Two small solenoid valves on a hip-worn air block need a cover against knocks and sleeves. Ten a year.

Datum: the centre of the block's 58 × 58 mm valve face, x to the rear. Valves and pressure sensors stand 17.5 mm high, within x = ±16 and y = ±28. Four M4 screw heads, 7.6 mm across, lie at (±21, ±11). Threaded M3 holes for the cover are at (22, 23) and (−22, −23).

A 4 mm lead comes in from the rear at y = 0, 7 mm above the face. It is already connected when the cover goes on, and a tie on it must stop against the inside of the cover. The coils give off up to 8 W. Air fittings come out of the block's y edges, below the face. The arm swings past, so every millimetre of height counts.

Height comes first: the cover is 20 mm high with a 1.8 mm top, which leaves 0.7 mm over the valves. It is 58 × 62 mm outside, 2 mm past the block at both y edges, because the coils reach y = 28 and need 1.2 mm there.

Two solid corner posts take the M3 screws right through to the block, so the thin top is not pulled down.

The lead's slot is open at the rim, so the cover slides down over a lead already in place. It is 0.7 mm wider than the lead, and the tie inside cannot pass it. Three slots, 3 mm wide and 13.5 mm high, open each y wall and let air past the coils.

It is printed in PETG with the outer face on the bed. Every opening in the walls then runs out at the top of the print, so no supports are needed. A 1.5 mm chamfer softens the outer edge.

The part in build123d (millimetres):

```python
"""Valve cover."""

from build123d import *

POD_L = 58
POD_R = 5
VALVE_X = 8.5
COVER_W, COVER_H, COVER_WALL, COVER_SCREWS, VENT = 62, 20, 1.8, [(22, 23), (-22, -23)], (3, 12)
PRINT_PLAY = 0.7  # on the diameter of printed holes and slots
POD_LEAD_D = 4
POD_LEAD_Z = 7

with BuildPart() as cover:
    with BuildSketch():
        RectangleRounded(POD_L, COVER_W, POD_R)
    extrude(amount=COVER_H)
    chamfer(cover.edges().group_by(Axis.Z)[-1], 1.5)
    with BuildSketch():
        RectangleRounded(POD_L - 2 * COVER_WALL, COVER_W - 2 * COVER_WALL, POD_R - COVER_WALL)
        with Locations(*[(x * 1.1, y * 1.1) for x, y in COVER_SCREWS]):
            RectangleRounded(12, 11.5, 3, mode=Mode.SUBTRACT)
    extrude(amount=COVER_H - COVER_WALL, mode=Mode.SUBTRACT)
    with Locations(*[(x, y, COVER_H) for x, y in COVER_SCREWS]):
        Hole((3 + PRINT_PLAY) / 2)
    with BuildSketch(Plane.YZ.offset(POD_L / 2)):  # slides over the lead, whose tie stops against the wall
        SlotCenterToCenter(2 * POD_LEAD_Z, POD_LEAD_D + PRINT_PLAY, rotation=90)
    extrude(amount=-COVER_WALL, mode=Mode.SUBTRACT)
    with BuildSketch(Plane.XZ):  # vents for the coils' heat
        with GridLocations(VALVE_X, 0, 3, 1):
            SlotCenterToCenter(2 * VENT[1], VENT[0], rotation=90)
    extrude(amount=COVER_W / 2, both=True, mode=Mode.SUBTRACT)

result = cover.part
```
